A slim floating spar must resist being lifted and dropped by waves. A flat disc hung deep below it does this by dragging water along. One is needed a year.

- It must carry at least 230 kg of sea water with it in vertical motion.
- Datum: the disc's centre.
- Above: a steel hub, 127 mm across, with four M12 bolts on a 95 mm circle. A pipe stands on the hub, open at its foot and shut at its top by a bolted plate. It must flood and drain.
- Three steel trim weights, each on one M12 bolt, sit at radius 390 mm and at -105°, -15° and 165°. The hub bolts stand at 45° and every 90° on.
- Load: 800 N spread over the face, reversing with every wave.
- It should add little weight in water, and be cheap to replace with another size.

A disc moving face-on carries about 8/3 × density × radius³ of water. At 914 mm across that is 261 kg, which meets the 230.

Steel of 6 mm would weigh 31 kg. Marine plywood is close to neutral in water, and a router cuts a new size in one set-up, so I use 25 mm board and paint it.

The load bends the disc round the hub. Treated as strips, 800 N acts about 241 mm outside the hub's edge: 193 N m over a 399 mm circumference, or 4.6 MPa. The board can take that with every wave.

All seven bolt holes are 13.5 mm. A 20 mm hole in the centre lets water into the pipe above at launch and out on recovery. It can't flood the pipe alone: the top is shut, so a pipe lowered upright keeps much of its air. Before launch the pipe needs a 6 mm vent drilled through its wall, 15 mm below its top flange.

CAD program (FreeCAD, mm):

```python
"""Heave plate. The origin is the centre of its lower face; the hub stands on the upper face, at z = 25."""

import math
import FreeCAD as App
import Part
from FreeCAD import Vector

HEAVE_D = 914
HEAVE_T = 25
HEAVE_DRAIN = 20
HUB_PCD = 95
PIPE_BOLTS = 4
WEIGHT_ANGLES = (-105, -15, 165)
WEIGHT_R = 390
CLEAR = {4: 4.5, 5: 5.5, 6: 6.6, 8: 9, 10: 11, 12: 13.5, 16: 17.5, 20: 22}


def polar(r, angle):
    return r * math.cos(math.radians(angle)), r * math.sin(math.radians(angle))


HUB_POINTS = [polar(HUB_PCD / 2, (k + 0.5) * 360 / PIPE_BOLTS) for k in range(PIPE_BOLTS)]
WEIGHT_POINTS = [polar(WEIGHT_R, a) for a in WEIGHT_ANGLES]
points = HUB_POINTS + WEIGHT_POINTS
hole = CLEAR[12]

plate = Part.makeCylinder(HEAVE_D / 2, HEAVE_T)
holes = [Part.makeCylinder(HEAVE_DRAIN / 2, HEAVE_T)]
for x, y in points:
    holes.append(Part.makeCylinder(hole / 2, HEAVE_T, Vector(x, y, 0)))

result = plate.cut(holes)
Part.show(result)
```
